- Non-return flap of a pool cleaner: water lifts it, and it must fall shut by itself when the pump stops, so that debris stays in.
- It closes an upright pipe, 32 mm bore and 37.2 mm outside, with a flat mouth.
- Hinge axis: 24 mm from the pipe's axis and 2 mm above the mouth.
- Two open forks hold 4 mm pins. They stand from 9.3 to 13.7 mm either side of the middle, with throats of 3.2 mm, and the flap is pressed in from above.
- Behind the hinge two ramps, 5 mm either side of the middle, offer a stop at 55°. They reach about 11 mm from the hinge.
- Shut, it may carry 0.5 m of water, 4.9 kPa. Open, it sees 4 m³/h or more, with stones to 6 mm.
- Chlorinated water. 50,000 a year.

Falling shut under water asks for a material that sinks, and sealing on a plain mouth for one that gives. TPU does both, and one moulding includes the hinge pins. It must be an ether grade, since water breaks ester grades down.

The leaf is 40 mm across and 2 mm thick. It covers the whole 37.2 mm mouth with 1.4 mm to spare all round. Half a metre of water presses on it with 4.9 kPa × 804 mm² ≈ 4 N, which pushes it onto its seat.

The pins are 4 mm thick and 27.4 mm over their ends, so they fill the forks' width. They pass throats 0.8 mm narrower with a push and then turn freely. Their round sides lead them in from above; the chamfers only take the sharp edge off their ends.

Behind the hinge a tail runs on for 10 mm and lies flat on both ramps at 55°. Tail and neck are 18 mm wide and 3.5 mm thick, since they bear the stop while the flow pushes the leaf; the neck thins toward the leaf. The mould parts through the pins.

The model, in FreeCAD:

```python
"""Inlet flap. Its origin is the middle of its hinge. Tail and neck are thicker than the leaf, to bear the stop."""

import FreeCAD as App
import Part
from FreeCAD import Vector

HINGE_Y = -24
FLAP_T = 2
FLAP_R = 20
FLAP_NECK = 18
FLAP_TAIL = 10
TAIL_T = 3.5
PIN_D = 4
FORK_X = FLAP_NECK / 2 + 0.3
FORK_W = 4.4

top, end = TAIL_T - FLAP_T, FORK_X + FORK_W

leaf = Part.makeCylinder(FLAP_R, FLAP_T, Vector(0, -HINGE_Y, -FLAP_T))

corners = [(-FLAP_TAIL, -FLAP_T), (-HINGE_Y, -FLAP_T), (-HINGE_Y, 0), (FLAP_TAIL, top), (0.2 - FLAP_TAIL, top), (-FLAP_TAIL, 0)]
points = [Vector(-FLAP_NECK / 2, y, z) for y, z in corners]
neck = Part.Face(Part.makePolygon(points + points[:1])).extrude(Vector(FLAP_NECK, 0, 0))

pin = Part.makeCylinder(PIN_D / 2, 2 * end, Vector(0, 0, -end))
pin = pin.makeChamfer(0.4, [e for e in pin.Edges if isinstance(e.Curve, Part.Circle)])
pin = pin.rotated(Vector(0, 0, 0), Vector(0, 1, 0), 90)

flap = leaf.fuse(neck).removeSplitter()
flap = flap.fuse(pin).removeSplitter()

result = flap
Part.show(result)
```
